In an arm-worn device a soft lithium cell lies in a walled bay under a circuit board. The cover between them must keep solder pins off the cell's foil and hold the cell in if its tape lets go.

Datum: one end of the bay, and the inner face of the housing wall that forms one long side.
- Bay 57.4 mm long and 22.9 mm wide over its walls
- Board underside 4.3 mm above the walls' top
- Pins reach up to 1.9 mm below the board, between 23 and 46 mm from the datum end; one more, 1 mm long, lies 6 mm from that end
- Board posts, 7 mm across, at (−1.9, 4.5), (59.1, 4.5) and (59.1, 23.0)
- The cell weighs 20 g and may swell by 1 mm, which the bay allows for
- It must lift out once the board is off, without tools
- 20 a year

The board can hold the cover down, so it needs no screws or clips. I make it a 1.2 mm plate that lies on the bay's walls, with two ribs that rise 4.0 mm above those walls and end 0.3 mm below the board. With the board in place the cover cannot lift out; with the board off it is loose.

The ribs are 2 mm thick and stand 11.6 and 50.6 mm from the datum end, clear of all the pins. Between them the plate lies 3.1 mm below the board, which leaves 1.2 mm under the longest pin.

Three round notches clear the posts by 0.3 mm and also keep the plate from sliding. Along the housing wall it has 0.3 mm of play.

Printed in PA12 powder, ribs up, it comes out tough, electrically insulating and without tooling. The plate has no holes, so no pin or loose solder can reach the foil through it.

The part in FreeCAD (millimetres):

```python
"""Cell cover. Lies on the walls of the cell's bay, between the board's posts; its ribs reach up to the board, which keeps it there.
It holds the cell in if the tape lets go, and keeps the board's pins off the foil.
x and y are the housing's own: the datum end of the bay lies at x = 51.4, and the inner face of the housing wall at y = -38. The cover is drawn ribs up, with z = 0 on top of the bay's walls;
BAY_Z and BOARD_Z are heights above the housing's underside. The second of the four board posts lies clear of the cover."""

import FreeCAD as App
import Part
from FreeCAD import Vector

BOX_W = 80
WALL = 2
FIT = 0.3
PLAY = 0.6
BOSS_D = 7
PAD_T = 2
CELL_AT = (53.5, -27, WALL + PAD_T)
CELL_W = 20
CELL_H = 10
BAY_XS = (51.4, 108.8)
BAY_T = 1.3
BAY_Z = CELL_AT[2] + CELL_H + 1.1
BAY_Y = CELL_AT[1] + CELL_W / 2 + PLAY + BAY_T
COVER_T, COVER_RIBS = 1.2, (63, 102)
BOARD_Z = 19.4
BOARD_SCREWS = [(49.5, -33.5), (50.5, 32.5), (110.5, -33.5), (110.5, -15)]


def block(x, y, z):
    """A block between two x, two y and two z."""
    return Part.makeBox(x[1] - x[0], y[1] - y[0], z[1] - z[0], Vector(x[0], y[0], z[0]))


def about(middle, size):
    return middle - size / 2, middle + size / 2


ys = (WALL + FIT - BOX_W / 2, BAY_Y)
cover = block(BAY_XS, ys, (0, COVER_T))
for x, y in BOARD_SCREWS:
    post = Part.makeCylinder(BOSS_D / 2 + FIT, COVER_T, Vector(x, y, 0))
    # the quarter turn keeps the cylinder's seam outside the cover
    post.rotate(Vector(x, y, 0), Vector(0, 0, 1), 90)
    cover = cover.cut(post)
ribs = [block(about(x, WALL), (ys[0] + WALL, ys[1]), (COVER_T, BOARD_Z - FIT - BAY_Z)) for x in COVER_RIBS]
cover = cover.multiFuse(ribs).removeSplitter()

result = cover
Part.show(result)
```
